- Front cover of a camera pod on a robot's tool; keeps dust and fingers off the camera and holds its window.
- z runs from the seam with the rear cover toward the work, on the camera axis. All outlines are superellipses of exponent 2.7, x by y.
- Rear cover: 46 × 52 mm at the seam. Its lip rises to z = 4, 43.5 × 49.5 mm outside. On the −x side a notch 28 mm wide interrupts the lip, where the camera's metal bracket passes below z = 0.
- Seat: a metal frame 40.6 × 46.6 mm, top at z = 4.76.
- Two posts with M2.5 threads end at z = 59.76, at (14.5, 6.5) and (−14.5, −6.5).
- Camera: lamp 23 mm across, ending at z = 59.76; lens 13 mm across, ending at z = 63.7.
- Window: 36 × 42 mm, 2 mm thick, with a 13.4 mm hole round the lens, held by the posts' screws.
- On the −x side the robot's end, 70 mm across, stands 26 mm from the camera axis. A gripper up to 77 mm across begins at z = 22.7 and comes within 22.5 mm.
- Indoors, IP54. 1,000 a year.

This is a deep, closed shape needed a thousand times a year, so I mould it in PC-ABS and let it draw straight off a core. The outside narrows by 2 mm a side from the seam to the bezel and the inside by 1.5 mm, which serves as draft.

At the seam a rebate laps over the rear cover's lip with about 0.15 mm of play, so dust has no straight way in. Above it the wall steps inward and sits on the frame. A 0.3 mm gap stays at the seam, so the frame sets the position and not the plastic edges. At the notch, where the lip is missing, the frame's edge stands behind that gap. Splashes could still creep in, so for IP54 the lip, the notch, the window, its screws and the gap round the lens are closed with a film of sealant that stays soft.

The front wall is 2.24 mm thick and rests on the two posts. The window lies in a 2 mm recess in front of it, flush with the bezel, and the same two screws clamp both. A 24 mm hole clears the lamp.

The side toward the gripper stands 23 mm from the axis at the seam, 3 mm clear of the robot's end. Where the gripper begins, it has drawn in to 22.2 mm, which leaves only 0.3 mm. The play at the lip and the screws could use that up, so the cover must be pushed away from the gripper while its screws are tightened. A shallow flute runs along each edge on that side.

The part in build123d (millimetres):

```python
"""Camera front shell."""

from functools import cache
from math import copysign, cos, radians, sin
from build123d import *

CLEARANCE = {2: 2.4, 2.5: 2.9, 3: 3.4, 4: 4.5, 5: 5.5, 6: 6.6, 8: 9, 10: 11}
POD_HALF_HEIGHT, POD_HALF_WIDTH, POD_FULLNESS, POD_WALL = 23, 26, 2.7, 2.4
POD_FRONT, POD_TAPER, POD_GAP = 64, 2.4, 0.3
BEZEL = 5
BEZEL_STEP = 0.3
WINDOW_THICK = 2
WINDOW_MARGIN = 2.4
LAMP_D = 24
POD_POSTS = ((14.5, 6.5), (-14.5, -6.5))
POD_POST = 55
FRAME_THICK = 4.76
FRAME_PLAY = 0.3
FRAME_SEAT = 0.9
POD_FLOOR = FRAME_THICK + POD_POST


def half_section(*points):
    """A closed outline of (radius, z), to be revolved about z. A list among the points is a smooth curve."""
    runs = [p if isinstance(p, list) else [p] for p in points]
    with BuildSketch(Plane.XZ) as sketch:
        with BuildLine():
            for run, following in zip(runs, runs[1:] + runs[:1]):
                if len(run) > 1:
                    Spline(*run)
                Line(run[-1], following[0])
        make_face()
    return sketch.sketch


def ring(inner_r, outer_r, z0, z1):
    return half_section((inner_r, z0), (outer_r, z0), (outer_r, z1), (inner_r, z1))


def on_face(points, z, flip=False):
    return [Pos(x, y, z) * Rot(180 * flip, 0, 0) for x, y in points]


def plain_hole(d, depth, above=0):
    with BuildPart() as hole:
        revolve(ring(0, d / 2, -depth, above))
    return hole.part


def cut(cutter, places):
    add([place * cutter for place in places], mode=Mode.SUBTRACT)


def pod_point(angle, inset):
    x, y = (copysign(abs(v) ** (2 / POD_FULLNESS), v) for v in (cos(radians(angle)), sin(radians(angle))))
    return (POD_HALF_HEIGHT - inset) * x, (POD_HALF_WIDTH - inset) * y


def pod_outline(z, inset):
    with BuildSketch(Plane.XY.offset(z)) as outline:
        with BuildLine():
            Spline([pod_point(angle, inset) for angle in range(0, 360, 30)], periodic=True)
        make_face()
    return outline.sketch


@cache
def camera_front_skin():
    with BuildPart() as skin:
        seam = (POD_FRONT - BEZEL, POD_TAPER - BEZEL_STEP - 0.1), (POD_FRONT - BEZEL + 0.1, POD_TAPER - 0.1)
        loft([pod_outline(z, inset) for z, inset in ((POD_GAP, 0), *seam, (POD_FRONT - 1, POD_TAPER), (POD_FRONT, POD_TAPER + 1))], ruled=True)
        for angle in (130, -130):  # a flute along each lower edge
            start, end = Vector(*pod_point(angle, -4.3), 10), Vector(*pod_point(angle, POD_TAPER - 4.4), POD_FRONT + 2)
            flute = Plane(start, z_dir=end - start)
            revolve(flute * half_section((0, 0), (4, 0), (6, 3), (6, POD_FRONT), (0, POD_FRONT)), Axis(flute.location), mode=Mode.SUBTRACT)
        recess = POD_TAPER + WINDOW_MARGIN
        loft([pod_outline(POD_FRONT - WINDOW_THICK, recess), pod_outline(POD_FRONT, recess - 0.1)], mode=Mode.SUBTRACT)
        cut(plain_hole(LAMP_D, POD_FRONT - POD_FLOOR), on_face([(0, 0)], POD_FRONT))
        cut(plain_hole(CLEARANCE[2.5], POD_FRONT - POD_FLOOR), on_face(POD_POSTS, POD_FRONT))
    return skin.part


@cache
def camera_front_room():
    with BuildPart() as room:
        loft([pod_outline(POD_GAP, POD_WALL / 2 - 0.1), pod_outline(FRAME_THICK, POD_WALL / 2 + 0.05)])
        loft([pod_outline(FRAME_THICK, POD_WALL + FRAME_PLAY + FRAME_SEAT), pod_outline(POD_FLOOR, POD_WALL + FRAME_PLAY + POD_TAPER)])
    return room.part


with BuildPart() as shell:
    add(camera_front_skin())
    add(camera_front_room(), mode=Mode.SUBTRACT)

result = shell.part
```
